Motor leads come up through the deck of a robot's turret and turn flat toward the motors. They need a cover at that point against paint mist, knocks and lifting slings. The robot works in zone 1, among solvent vapours of group IIB.

The datum is midway between two M4 threads in the deck, which stand 100 mm apart. A 2 mm sheet cover lies on the deck: the hood stands on it, and the screws pass through it. The y direction points to the motors. The leads rise through a rubber grommet centred 27 mm behind the datum and 4.5 mm to the left. Its collar is 37 mm across and 2.2 mm high. The bundle is up to 24 mm thick and has to leave in the y direction, lying a little above the deck. A motor's round adapter, 186 mm across, stands 3 mm above the sheet cover. Its centre is 119 mm ahead of the datum and 42.4 mm to the right.

There is no load beyond a knock or a hand leaning on it. The cover must come off without unplugging anything. Make it for 200 robots a year, one each.

To lift off over plugged leads, the hood has to be open underneath and on the side where they leave. What remains is a roof, a back and two cheeks: a small box with two faces missing.

In PA12, printed from powder and painted, it needs no mould for 200 pieces a year. It has no sharp sheet edge to chafe the leads, and gives a little when knocked.

- **Room.** Inside it is 80 mm wide and 39 mm high, so a 24 mm bundle can rise from the grommet and turn without being pinched.
- **Shape.** Walls are 3 mm, and at least 2.7 mm in the slope. The upper back edge is sloped off, because the leads curve away from that corner and a sling slides over it.
- **Fixing.** A 4 mm thick ear on each side, 16 mm wide, takes one M4 screw. The ears lie outside the cheeks, so a driver reaches both screws from straight above.
- **Gap to the adapter.** The right cheek ends 24 mm ahead of the datum, and the adapter begins at 119 - 93 = 26 mm. The 2 mm between them take up the print's tolerance, the paint and the play in the screw holes. A cheek 2 mm longer would touch the adapter.
- **Static.** Rubbed plastic can hold a charge that ignites solvent vapour. The hood's outside measures about 170 cm² with its ears, and zone 1 with group IIB allows 100 cm² of chargeable plastic. So ordinary paint won't do: the hood gets a dissipative one, under 1 gigaohm, inside and out. It runs on under the screw heads, which earth it to the deck, so the screws stay bare there and on their threads. Once the hood is fitted, an insulation tester between its roof and the deck has to show under 1 gigaohm too, because threadlocker or stray paint could break that path. The tester itself can spark, so it is used only where there is no solvent vapour.

The part in build123d (millimetres):

```python
"""Lead hood.

The origin lies on top of the deck's sheet cover, 16 mm behind the brief's datum. x runs to the right, y to the motors and z up.
The names RIGHT and BACK below stand for the y and x directions, not for the hood's own right and back.
"""

import math
from dataclasses import dataclass
from build123d import *

UP = (0, 0, 1)
RIGHT = (0, 1, 0)
BACK = (1, 0, 0)


def on(x, y, z, way):
    """The plane through a point that looks one way. Its x runs along x, or along y if it looks along x."""
    return Plane((x, y, z), x_dir=RIGHT if way[0] else BACK, z_dir=way)


REAMING = 0.2
PITCH = {3: 0.5, 4: 0.7, 5: 0.8, 6: 1, 8: 1.25, 10: 1.5, 12: 1.75, 16: 2}
CLEARANCE = {3: 3.4, 4: 4.5, 5: 5.5, 6: 6.6, 8: 9, 10: 11, 12: 13.5, 16: 18}
COUNTERBORE = {3: 6.5, 4: 8, 5: 10, 6: 11, 8: 15, 10: 18, 12: 20, 16: 30}
WASHERS = {8: (8.4, 18, 3), 10: (10.5, 20, 2)}  # bore, outside, thickness


def oblong(u0, u1, v0, v1, r, r_high=None):
    return [(u0, v0, r), (u1, v0, r), (u1, v1, r_high or r), (u0, v1, r_high or r)]


def corner_arcs(corners, inset=0):
    """Start, middle and end of the arc at each corner (u, v, radius) of an anticlockwise outline that is moved in by inset."""
    arcs = []
    for k, (u, v, r) in enumerate(corners):
        here = Vector(u, v)
        a = (Vector(corners[k - 1][:2]) - here).normalized()
        b = (Vector(corners[(k + 1) % len(corners)][:2]) - here).normalized()
        convex = 1 if a.cross(b).Z < 0 else -1
        half, middle = math.acos(a.dot(b)) / 2, (a + b).normalized()
        here += middle * (convex * inset / math.sin(half))
        r = max(r - convex * inset, 1) if r else 0
        arcs.append((here + a * (r / math.tan(half)), here + middle * (r / math.sin(half) - r), here + b * (r / math.tan(half))))
    return arcs


def outline(corners, inset=0):
    """The face inside an outline with rounded corners."""
    arcs, edges = corner_arcs(corners, inset), []
    for k, (start, middle, end) in enumerate(arcs):
        edges.append(Edge.make_line(arcs[k - 1][2], start))
        if start != end:
            edges.append(Edge.make_three_point_arc(start, middle, end))
    return Face(Wire(edges))


def prism(plane, corners, height, inset=0):
    return Solid.extrude(plane * outline(corners, inset), plane.z_dir * height)


def half_section(profile):
    """The sketch of a round piece, from corners (diameter, z) or (diameter, z, radius)."""
    return Plane.XZ * outline([(p[0] / 2, p[1], p[2] if len(p) > 2 else 0) for p in profile])


def spun(plane, profile):
    return plane * Solid.revolve(half_section(profile), 360, Axis.Z)


@dataclass
class Drill:
    """A hole that goes down from the plane; thread and reamed: how deep it is tapped or reamed."""

    plane: Plane
    d: float
    depth: float
    thread: float = 0
    pitch: float = 0
    flat: bool = False
    bored: bool = False
    reamed: float = 0

    @property
    def drill(self):
        return round(self.d - self.pitch + 0.01, 1) if self.thread else self.d - REAMING if self.reamed else self.d

    def cutter(self):
        full = self.thread or self.reamed
        sized = [(self.d, -full), (self.drill, -full)] if full else []
        point = 0 if self.flat else self.drill / 2 * math.tan(math.radians(20))
        return spun(self.plane, [(0, 0), (self.d, 0), *sized, (self.drill, -self.depth), (0, -self.depth - point)])


def tapped_hole(plane, d, thread, pitch=None):
    pitch = pitch or PITCH[d]
    return Drill(plane, d, thread + 2 * pitch, thread, pitch)


@dataclass
class Bolts:
    """A set of like screws. The plane is the face that they go into; their heads, or their washers, bear at grip above it."""

    d: int
    length: int
    plane: Plane
    spots: list
    grip: float
    kind: str = "Cap screw"
    washers: bool = False

    @property
    def head(self):
        return self.grip + (WASHERS[self.d][2] if self.washers else 0)

    def planes(self, height, seat=Plane.XY):
        """A plane on each screw's axis, in the frame of the piece that sits at seat."""
        return [Plane(seat.location.inverse() * self.plane.location * Pos(u, v, height)) for u, v in self.spots]

    def tapped(self, seat=Plane.XY, through=0):
        return [tapped_hole(p, self.d, math.ceil((through or self.length - self.head) + 2 * PITCH[self.d])) for p in self.planes(0, seat)]

    def clear(self, seat=Plane.XY, sunk=0):
        tops = self.planes(self.grip + sunk, seat)
        sinks = [Drill(p, WASHERS[self.d][1] + 1 if self.washers else COUNTERBORE[self.d], sunk, flat=True) for p in tops if sunk]
        return sinks + [Drill(p, CLEARANCE[self.d], self.grip + sunk + 0.5) for p in tops]

    def flat(self, seat):
        """The screws' places in a sheet that lies on seat."""
        return [(p.origin.X, p.origin.Y) for p in self.planes(0, seat)]


def cutters(features):
    return [feature.cutter() for feature in features]


def turned(plane, angle):
    """The plane turned about its own normal."""
    return Plane(plane.location * Rot(0, 0, angle))


def beside(plane, u, v, w=0):
    return Plane(plane.location * Pos(u, v, w))


DECK_Z = 290
LIFT_FLOOR = turned(on(20, -166, DECK_Z, UP), 71)
DECK_T = 2
HOOD = beside(LIFT_FLOOR, 108, -62, DECK_T)
HOOD_SCREWS = Bolts(4, 12, HOOD.offset(-DECK_T), [(-50, 16), (50, 16)], DECK_T + 4, "Button screw")

side = [(-40, 0, 0), (40, 0, 0), (40, 42, 0), (-24, 42, 4), (-40, 28, 4)]  # the open side ends 2 mm short of the motor's adapter
with BuildPart() as hood:
    add(prism(on(-43, 0, 0, BACK), side, 86))
    add(prism(Plane.XY, oblong(-57, 57, 8, 24, 5), HOOD_SCREWS.grip - DECK_T))  # ears, where the screws earth the dissipative paint
    add(prism(on(-40, 0, 0, BACK), [(-37, -1, 0), (43, -1, 0), (43, 39, 0), (-23, 39, 3), (-37, 27, 3)], 80), mode=Mode.SUBTRACT)
    add(cutters(HOOD_SCREWS.clear(HOOD)), mode=Mode.SUBTRACT)

result = hood.part
```
